A hollow robot elbow turns on one row of crossed rollers. This is the turning ring inside them. Depths run back from its front face, where the output's hub plate is clamped.

- Hub plate: a 44.58 spigot centres in the ring. An O-ring 44.6×0.6 round the spigot needs 25% squeeze.
- Twenty M2.5 screws, evenly spaced from 0° on a 50 circle, hold the output and the customer's link, with 3.8 of thread engaged.
- Rollers: 3 mm, on a 54 circle at depth 10.2.
- Fixed outer ring: bore 54.6, front face at depth 5.5. This ring enters it from the front.
- Lip seal for a 53.4 shaft, at depth 5.5 to 7.4.
- The gear's cup, up to 43.6 across, passes through the middle. The gear ring's pilot stands at depth 13.2.

The joint gives 45 N m at peak and carries 15 kg on a 100 mm arm. Make 1,000 yearly.

One piece has to be a raceway, a seal track and a thread carrier, so I use 100Cr6. It is turned and tapped soft; then the raceway and the 53.4 seal track, from depth 6 back, are induction hardened and ground. The track is plunge ground, because turning marks would pump grease past the lip. The threads end at 4.5 and stay soft.

The ring is 12.8 long, which leaves 0.4 to the gear ring's pilot. Its 44.6 bore fits the hub plate's spigot and clears the gear's cup by 0.5. Outside, 53.4 suits the seal and keeps 0.3 from the roller circle. The 90° groove leaves 2.5 of steel behind its root.

Threads on a 50 circle would have only 0.45 of steel outside them at 53.4. Ahead of the outer ring I therefore widen the ring to 55.6, which gives 1.55. That collar starts 0.3 clear of the fixed ring.

The threads are 4.5 deep. At peak torque and 0.15 friction each screw must pull 45 / 0.025 / 0.15 / 20 = 600 N, or 177 MPa in an M2.5. A rebate 0.45 deep squeezes the O-ring.

The part in CadQuery (millimetres):

```python
"""Large inner ring.

z = 0 is the plane that the whole joint stands on, and +z points to the output.
The ring's front face is at z = 61, so a depth in the brief is 61 - z.
"""

import math
import cadquery as cq

EDGE = 0.2  # break on every turned edge
FINE_CORD = 0.6  # O-rings under the output flanges and the hub plate
RACE_GAP = 0.6  # on diameter, each side of the roller circle
PITCH = 0.45  # ISO 261 coarse, M2.5

# outside
ring_top = 55.5
inner_top_d, inner_top = 55.6, 61
top = 69.3
out_pcd, out_count, out_thread = 50, 20, 2.5
out_length, out_sink = 10, 2.1

# output bearing
race_d, race_z = 54, 50.8
roller, root_w = 3, 0.8
inner_z = 48.2

# size 17 gear
band_d = 43.6
cup_room = band_d + 1

# radii and heights of the section
bore_r = cup_room / 2
land_r = (race_d - RACE_GAP) / 2
top_r = inner_top_d / 2
shoulder = ring_top + 0.3
gland_r = bore_r + 1.5 * FINE_CORD
gland_z = inner_top - 0.75 * FINE_CORD

# a 90 degree V with its relief
half = roller / math.sqrt(2)
mouth = half - RACE_GAP / 2
neck_r = race_d / 2 - half + root_w / 2
root_r = race_d / 2 - half - 0.1

section = [
    (bore_r, inner_z + EDGE),
    (bore_r + EDGE, inner_z),
    (land_r - EDGE, inner_z),
    (land_r, inner_z + EDGE),
    (land_r, race_z - mouth),
    (neck_r, race_z - root_w / 2),
    (root_r, race_z - root_w / 2),
    (root_r, race_z + root_w / 2),
    (neck_r, race_z + root_w / 2),
    (land_r, race_z + mouth),
    (land_r, shoulder),
    (top_r - EDGE, shoulder),
    (top_r, shoulder + EDGE),
    (top_r, inner_top - EDGE),
    (top_r - EDGE, inner_top),
    (gland_r + 0.1, inner_top),
    (gland_r, inner_top - 0.1),
    (gland_r, gland_z),
    (bore_r + EDGE, gland_z),
    (bore_r, gland_z - EDGE),
]

ring = cq.Workplane("XZ").polyline(section).close().revolve(360, (0, 0), (0, 1))

# Blind threads that run 1.5 pitches past the screw's tip.
engaged = out_length - (top - out_sink - inner_top)
thread_depth = round(engaged + 1.5 * PITCH + 0.04, 1)
drilled_depth = thread_depth + 1.6 * PITCH

# output screws and link screws
result = (
    ring
    .faces(">Z").workplane(origin=(0, 0, inner_top))
    .polarArray(out_pcd / 2, 0, 360, out_count)
    .hole(out_thread, thread_depth)
    .faces(">Z").workplane(origin=(0, 0, inner_top))
    .polarArray(out_pcd / 2, 0, 360, out_count)
    .hole(out_thread - PITCH, drilled_depth)
)
```
